This nut clamps a flared PFA tube onto the port of a chemical valve, at 6 bar. Each valve has two, so 10,000 a year.

Measure back from the port's tip along the tube's axis. The nose is 20 mm across with a 1.4 mm, 45 degree chamfer at its tip. The male 1-20 UNEF thread (25.4 mm) runs from 14 to 32 mm. The valve body begins at 34 mm, so stop by 33 mm. The tube is 19.05 mm outside with a 1.6 mm wall, and its end is widened over the nose; the seal is made on the chamfer. The line's pressure pushes the tube off with about 190 N (0.6 MPa on 20 mm).

The panel lies 22 mm below the axis. Fitters tighten it with gloves on, among acid fumes, and no metal may show.

The pressure is mild; fumes and grip decide. PVDF stands the fumes and moulds on an unscrewing core, with the thread along the pull.

Inside, a 45 degree shoulder lies parallel to the nose's chamfer and squeezes the tube's wall between them. The sleeve leaves 0.2 mm round the widened tube, and the exit hole 0.2 mm round the plain tube. The thread is 20 mm deep, of which 17 mm engage as drawn, with the nut's open end 31 mm from the port's tip. There the shoulder still stands 2 mm from the chamfer, so the nut turns on another 0.5 mm before it grips the 1.6 mm wall. About 1.5 mm is then left before the 33 mm limit, to draw up as the tube's wall settles, and a little less where widening has thinned the wall.

The outside is 32 mm across, 34 mm over twelve ribs that give a glove its hold, well clear of the panel. That leaves about 3 mm of wall over the thread. The 1 degree taper lets it leave the mould, and the front narrows in a cone to 26 mm.

The model, in FreeCAD:

```python
"""Flare nut. Its shoulder squeezes the flared tube onto the cone of the port's nose.

z = 0 is the nut's open end, drawn 31 mm back from the port's tip, and z runs out along the tube.
PORT_END, THREAD_X1 and FLARE_X (the open end) are measured from the valve's middle, 70 mm behind the tip.
"""

import math

import FreeCAD as App
import Part
from FreeCAD import Vector

DRAFT = 1
PLAY = 0.2  # a side, between mouldings
TUBE_D = 19.05
TUBE_WALL = 1.6
PORT_D = 25.4
PORT_END = 70
NOSE_D = 20
THREAD_X1 = 56
FLARE_X, FLARE_L, FLARE_D, FLARE_GRIP, FLARE_TIP_D, FLARE_RIBS = 39, 41, 32, 31, 26, 12
Z = Vector(0, 0, 1)


def lathe(*points):
    """A solid of revolution from a straight-sided half section in the XZ plane."""
    section = [Vector(x, 0, z) for x, z in points]
    return Part.Face(Part.makePolygon(section + section[:1])).revolve(Vector(), Z, 360)


def polar(radius, angle):
    """A point in the XY plane."""
    return Vector(radius * math.cos(math.radians(angle)), radius * math.sin(math.radians(angle)), 0)


def flank(centre, r1, r2, start, end):
    """The conical face over an arc of the grip's outline."""
    cone = Part.makeCone(r1, r2, FLARE_GRIP, centre, Z, end - start)
    cone.rotate(centre, Z, start)
    return next(f for f in cone.Faces if isinstance(f.Surface, Part.Cone))


def cap(arcs, z):
    """The flat face within a closed outline of arcs (centre, radius, start, end)."""
    edges = [Part.makeCircle(r, centre + Vector(0, 0, z), Z, start, end) for centre, r, start, end in arcs]
    return Part.Face(Part.Wire(Part.sortEdges(edges)[0]))


outer, thread, sleeve, hole = FLARE_D / 2, PORT_D / 2, NOSE_D / 2 + TUBE_WALL + PLAY, TUBE_D / 2 + PLAY
depth, shoulder = THREAD_X1 + 3 - FLARE_X, PORT_END + TUBE_WALL - FLARE_X

# The grip's ribs meet its round body in corners, which the draft opens into small cones
rib_x, rib_r = outer - 0.5, 1.6
shrink = FLARE_GRIP * math.tan(math.radians(DRAFT))
corner_x = (outer**2 + rib_x**2 - rib_r**2) / (2 * rib_x)
corner_y = math.sqrt(outer**2 - corner_x**2)
body_angle = math.degrees(math.atan2(corner_y, corner_x))
rib_angle = math.degrees(math.atan2(corner_y, corner_x - rib_x))
pitch = 360 / FLARE_RIBS

arcs = []  # centre, radius at the bottom, radius at the top, start, end
for i in range(FLARE_RIBS):
    a = i * pitch
    arcs += [
        (polar(outer, a - body_angle), 0, shrink, a + 180 - rib_angle, a + 180 - body_angle),
        (polar(rib_x, a), rib_r, rib_r - shrink, a - rib_angle, a + rib_angle),
        (polar(outer, a + body_angle), 0, shrink, a + 180 + body_angle, a + 180 + rib_angle),
        (Vector(), outer, outer - shrink, a + body_angle, a + pitch - body_angle),
    ]
faces = [flank(*arc) for arc in arcs]
faces.append(cap([(c, r1, start, end) for c, r1, r2, start, end in arcs if r1 > 0], 0))
faces.append(cap([(c, r2, start, end) for c, r1, r2, start, end in arcs], FLARE_GRIP))
skin = Part.makeCompound(faces)
skin.sewShape()
grip = Part.makeSolid(skin.Shells[0])

tip = Part.makeCone(outer - 1, FLARE_TIP_D / 2, FLARE_L - FLARE_GRIP, Vector(0, 0, FLARE_GRIP))
tip = tip.makeFillet(1, [e for e in tip.Edges if e.CenterOfMass.z > FLARE_L - 0.01])

bore = lathe((0, 0), (thread + 0.6, 0), (thread, 0.6), (thread, depth), (sleeve + PLAY, depth + 1), (sleeve, shoulder - 2),
             (hole + 0.1, shoulder), (hole, FLARE_L), (0, FLARE_L))

result = grip.fuse(tip).cut(bore)
Part.show(result)
```
